A 45 kg unmanned aircraft lands on two runners, on grass or hard ground. Each runner joins two spring legs of 12 mm tube, 458 mm apart, which come down from inboard at 54 degrees to the ground and end on the runner's axis, 8 mm above the floor. At worst half the weight rests on a stone midway between the legs. The joints with the legs must be rigid, and the runner's ends closed against dirt. Ten a year are needed.

An axis 8 mm above the floor means a 16 mm tube. With a 1.5 mm wall its section modulus is 227 mm³. Half the weight is 221 N, which on a 458 mm span gives 221 x 458 / 4 = 25.3 N m, or 111 MPa. That is low for 42CrMo4, which is chosen because the welded gear is hardened as a whole together with its spring legs.

The tube is sawn to 575 mm. It reaches 80 mm ahead of the front leg and 37 mm behind the rear one. Two 12.1 mm holes go through one wall only. Each leg enters its hole and ends inside the tube, which locates it for welding and leaves the underside whole where it meets the ground. Standard plugs for 16 mm tube close the ends.

CAD program (CadQuery, mm):

```python
"""Skid, the runner. Z runs aft along its axis from the front end; the legs enter from +X, which points inboard and up at 54 degrees to the ground once fitted."""

import cadquery as cq

SKID_D = 16
SKID_WALL = 1.5
SKID_Y = (-250, 325)
BOW_Y = (-170, 288)
LEG_HOLE = 12.1

skid = (
    cq.Workplane("XY")
    .circle(SKID_D / 2)
    .circle(SKID_D / 2 - SKID_WALL)
    .extrude(SKID_Y[1] - SKID_Y[0])
)
leg_holes = (
    cq.Workplane("YZ")
    .pushPoints([(0, y - SKID_Y[0]) for y in BOW_Y])
    .circle(LEG_HOLE / 2)
    .extrude(SKID_D)
)

result = skid.cut(leg_holes)
```
